A robot's torso is two formed ABS shells, 3 mm thick, that butt at the sides. The front one stays; the back one is taken off for service. On the left side something must line up the two edges and give the back's screws a thread. That is your part, 200 a year.

Measured from the body axis, with heights from the floor, the outer skin at the left seam lies at:

| Height | Distance |
|---|---|
| 878 | 116 |
| 920 | 129 |
| 970 | 160 |
| 1,020 | 190 |
| 1,080 | 206 |
| 1,125 | 214 |

Two M4 screws come in square to the skin, 12 to 13 mm behind the seam, at 940 and 1,030. The back shell slides on from behind.

The joint shares a push of about 75 N on the back panel. The screws will be undone many times. Nothing may show outside.

The strip has to fit a surface that swells by nearly 100 mm over its height, and it needs bosses square to that surface. A bent sheet can't do that, and a mould for 200 pieces would not pay. It is sintered from PA12 powder.

It runs from 856 to 1,116 mm, past both screws. In front of the seam 14 mm is bonded to the fixed shell, with 0.15 mm for glue. Behind it 22 mm stands free as a tongue that guides the back shell into line; the screws sit about in the middle of that.

A 2.5 mm wall is too thin for a lasting thread. Each screw therefore gets a boss, 11 mm across and 9 mm deep from the outer face, with a 5 mm hole for a metal M4 insert 6 mm long. The insert takes the wear of repeated opening.

CAD program (FreeCAD, mm):

```python
"""Left side strip."""

import math

import FreeCAD as App
import Part
from FreeCAD import Vector

TORSO_WALL = 3
BOND = 0.15
STRIP_Z, STRIP_LAPS, STRIP_WALL, STRIP_BOSS = (856, 1116), (14, 22), 2.5, (11, 9)  # behind the torso's side seams; its laps in front and behind
SEAM_SCREW_Z, SEAM_SCREW_TURN, INSERT = (940, 1030), 6.5, (5, 6)
TORSO_ROWS = [
    (810, 0, 116, 0, 97, 97, 2), (845, 0, 116, 0, 97, 97, 2), (878, 0, 116, 0, 97, 97, 2), (920, 0, 129, 0, 102, 102, 2.1),
    (970, 0, 160, 0, 111, 110, 2.3), (1020, 0, 190, 0, 120, 115, 2.5), (1080, 0, 206, 0, 126, 118, 2.6), (1125, 0, 214, 0, 124, 118, 2.5),
    (1160, 0, 235, 0, 117, 116, 2.3), (1200, 0, 259, 0, 107, 108, 2.1), (1230, 0, 262, 0, 97, 98, 2), (1248, 0, 241, 0, 90, 90, 2),
    (1258, 0, 202, 0, 86, 86, 2), (1268, 0, 160, 0, 82, 82, 2), (1282, 0, 120, 0, 77, 77, 2), (1305, 0, 84, 0, 72, 72, 2)]
BUST_X, BUST_Z, BUST_RISE, BUST_WIDTH, BUST_ABOVE, BUST_BELOW = 105, 1100, 52, 66, 80, 60


def between(rows):
    """The section at any share of the way along the rows, on curves that pass through them without overshoot."""
    steps = [math.hypot(b[0] - a[0], max(abs(b[1] - a[1]) + abs(b[2] - a[2]), abs(b[4] - a[4]))) for a, b in zip(rows, rows[1:])]
    run = [0]
    for h in steps:
        run.append(run[-1] + h)
    rates = [[(v - u) / h for u, v in zip(a, b)] for a, b, h in zip(rows, rows[1:], steps)]
    slopes = [rates[0], *([2 * p * q / (p + q) if p * q > 0 else 0 for p, q in zip(a, b)] for a, b in zip(rates, rates[1:])), rates[-1]]

    def row(share):
        k = min(max(sum(r <= share * run[-1] for r in run) - 1, 0), len(steps) - 1)
        h = steps[k]
        t = (share * run[-1] - run[k]) / h
        return [(1 + 2 * t) * (1 - t) ** 2 * a + t * (1 - t) ** 2 * h * p + t * t * (3 - 2 * t) * b + t * t * (t - 1) * h * q
                for a, b, p, q in zip(rows[k], rows[k + 1], slopes[k], slopes[k + 1])]
    return row


def surface(rows, relief=None):
    """Gives spot(share, turn, depth): the point that lies depth under the skin. relief(x, z) raises the front."""
    row = between(rows)

    def skin(share, turn):
        z, x, half, y, front, back, fullness = row(share)
        c, s = math.cos(math.radians(turn)), math.sin(math.radians(turn))
        r = (abs(c) ** fullness + abs(s) ** fullness) ** (-1 / fullness)
        x, y = x + half * r * c, y + (back if s > 0 else front) * r * s
        return Vector(x, y - (relief(x, z) * math.tanh(3 * s * s) if relief and s < 0 else 0), z)

    def spot(share, turn, depth=0):
        outward = (skin(share, turn + 0.5) - skin(share, turn - 0.5)).cross(skin(share + 0.004, turn) - skin(share - 0.004, turn))
        outward.normalize()
        return skin(share, turn) - outward * depth
    return spot


def lofted(spot, depth=0, seam=90, sections=24, points=24):
    """The solid that lies depth under a skin; its flat ends are cut off later. seam: the turn at which its face closes."""
    wires = []
    for i in range(sections):
        ring = [spot(i / (sections - 1), seam + 360 * k / points, depth) for k in range(points)]
        if i in (0, sections - 1):
            level = sum(p.z for p in ring) / points
            ring = [Vector(p.x, p.y, level) for p in ring]
        curve = Part.BSplineCurve()
        curve.interpolate(Points=ring, PeriodicFlag=True, Parameters=list(range(points + 1)))
        wires.append(Part.Wire([curve.toShape()]))
    return Part.makeLoft(wires, True, False, False, 8)


def site(spot, z, turn):
    """The point on a skin at height z, and the direction outward from it."""
    low, high = 0, 1
    while high - low > 1e-7:
        share = (low + high) / 2
        low, high = (share, high) if spot(share, turn).z < z else (low, share)
    return spot(share, turn), spot(share, turn) - spot(share, turn, 1)


def bust(x, z):
    up = (z - BUST_Z) / (BUST_ABOVE if z > BUST_Z else BUST_BELOW)
    return BUST_RISE * sum(math.exp(-((x - side * BUST_X) / BUST_WIDTH) ** 2 - up ** 2) for side in (1, -1))


TORSO = surface(TORSO_ROWS, bust)
SEAM_SCREWS = [site(TORSO, z, SEAM_SCREW_TURN) for z in SEAM_SCREW_Z]


def drill(shape, places, diameter, depth):
    """Holes along the direction of each place, depth to either side of it."""
    return shape.cut([Part.makeCylinder(diameter / 2, 2 * depth, point - outward * depth, outward) for point, outward in places])


def side_strip():
    """Bonded behind the front half's left edge; the back half slides over it and is screwed to its inserts."""
    (low, high), (front, behind), under = STRIP_Z, STRIP_LAPS, TORSO_WALL + BOND
    strip = lofted(TORSO, under, 180, 40, 48).common(Part.makeBox(300, front + behind, high - low, Vector(50, -front, low)))
    strip = strip.cut(lofted(TORSO, under + STRIP_WALL, 180, 40, 48))
    bosses = [Part.makeCylinder(STRIP_BOSS[0] / 2, STRIP_BOSS[1] - STRIP_WALL / 2, point - outward * (under + STRIP_WALL / 2), outward * -1)
              for point, outward in SEAM_SCREWS]
    strip = strip.multiFuse(bosses).removeSplitter()
    return drill(strip, SEAM_SCREWS, INSERT[0], 20)


result = side_strip()
Part.show(result)
```
